Design the lever that locks a foot pump's chuck on a tyre valve. Positions are from its pin, y toward the valve and x toward the hose.

- Pin: a 2.5 mm rivet across the chuck's shell.
- Shell: 14 mm outside, bore about 11.5 mm, back rim at y -3.5. On the side away from the hose it has a slot 4.9 mm wide, with its floor at y 4.0. On the hose's side a second slot, for the plunger's hose neck, is open to the back and 7.5 mm wide at the rim.
- Plunger inside: its back rests at y 2.5. Locking must move it at least 1.4 mm forward and hold it there against about 160 N from rubber and air.
- The hose leaves along x, and its crimp reaches back to y 0.2. Open, the lever should lie beside it.
- Thumb force: at most 30 N.
- It must not creep open under vibration.
- -20 to 60 °C, wet hands, 200,000 a year.

To stay shut without a catch, the lever uses a cam that passes its high point. Open, a flat 2.5 mm from the pin faces the plunger. Over a quarter turn a rounded corner lifts it to 4.19 mm at 68 degrees, then a second flat lets it settle at 4.00 mm. To open, the lever must squeeze the rubber again.

The corner's centre is 2.7 mm from the pin, so 160 N resists with at most 430 Nmm. At the pad, 28 mm out, that is 15 N before friction.

The neck tapers toward the pad. With 30 N its stress stays near 43 MPa, which suits PA6-GF30, moulded in one piece. The pad is 12 mm square and lies behind the hose.

The cam is 4.4 mm wide for the slot, and a 9.8 mm hub keeps it central. Open, a small block rests on the shell's rim; locked, the second flat meets the slot's floor.

The part in FreeCAD (millimetres):

```python
"""Thumb lever. Open, it lies along the hose. A quarter turn takes the cam over its corner onto the locking flat."""

import math

import FreeCAD as App
import Part
from FreeCAD import Vector

DRAFT = 1
CHUCK_D = 14
CHUCK_BORE = 11
CHUCK_BACK = -3.5
CAM_PIN, LEVER_BACK = 2.5, -9
CAM_LOW = 2.5
CAM_HIGH = 4
CAM_W = 4.4
HUB_R = 2.4


def outline(corners, width):
    """A plate, centred on XY, from corners (x, y) or (x, y, radius)."""
    points = [Vector(c[0], c[1], -width / 2) for c in corners]
    plate = Part.Face(Part.makePolygon(points + points[:1])).extrude(Vector(0, 0, width))
    for x, y, radius in (c for c in corners if len(c) == 3):
        corner = Vector(x, y, 0)
        edge = min(plate.Edges, key=lambda e: e.CenterOfMass.distanceToPoint(corner))
        plate = plate.makeFillet(radius, [edge])
    return plate


def drafted(x, y, length, width, bottom, top):
    """A block from z = bottom to top, length by width at z = 0 and narrowing upwards by DRAFT."""
    slope = math.tan(math.radians(DRAFT))
    x1, z1 = length / 2 - bottom * slope, width / 2 - bottom * slope
    x2, z2 = length / 2 - top * slope, width / 2 - top * slope
    block = Part.makeWedge(-x1, bottom, -z1, -z2, -x2, x1, top, z1, z2, x2)
    # the wedge narrows along Y, stand it up along Z
    block.rotate(Vector(0, 0, 0), Vector(1, 0, 0), 90)
    block.translate(Vector(x, y, 0))
    return block


def both_sides(half, y):
    """The half above XY, centred on y, and the same half turned over to below."""
    return [half, half.rotated(Vector(0, y, 0), Vector(1, 0, 0), 180)]


def cylinder(height, radius):
    """A cylinder along Z, centred on the origin."""
    return Part.makeCylinder(radius, height, Vector(0, 0, -height / 2))


lever = outline([(CAM_LOW, CAM_LOW, 2.4), (-CAM_HIGH, CAM_LOW, 1.5), (-CAM_HIGH, LEVER_BACK, 1.5), (4, LEVER_BACK, 3), (24, -4), (24, -1.6),
                 (CHUCK_D / 2 + 1, CHUCK_BACK), (1, CHUCK_BACK, 0.4), (1, -2.4), (CAM_LOW, -1, 1)], CAM_W)

pad = drafted(28.5, -2.8, 12, 2.6, 0, 6)
pad_ends = [e for e in pad.Edges if e.BoundBox.ZMin > 5.9 and e.BoundBox.XLength < 0.1]
pad = pad.makeFillet(1.5, pad_ends)

# open, it stops on the shell's rim
stop = drafted(5.6, CHUCK_BACK - 1.25, 4, 2.5, 1, 5)  # starts inside the plate

hub = cylinder(CHUCK_BORE - 1.2, HUB_R)
lever = lever.multiFuse(both_sides(pad, -2.8) + both_sides(stop, CHUCK_BACK - 1.25) + [hub])
lever = lever.cut(cylinder(CHUCK_BORE, CAM_PIN / 2 + 0.1))

result = lever.removeSplitter()
Part.show(result)
```
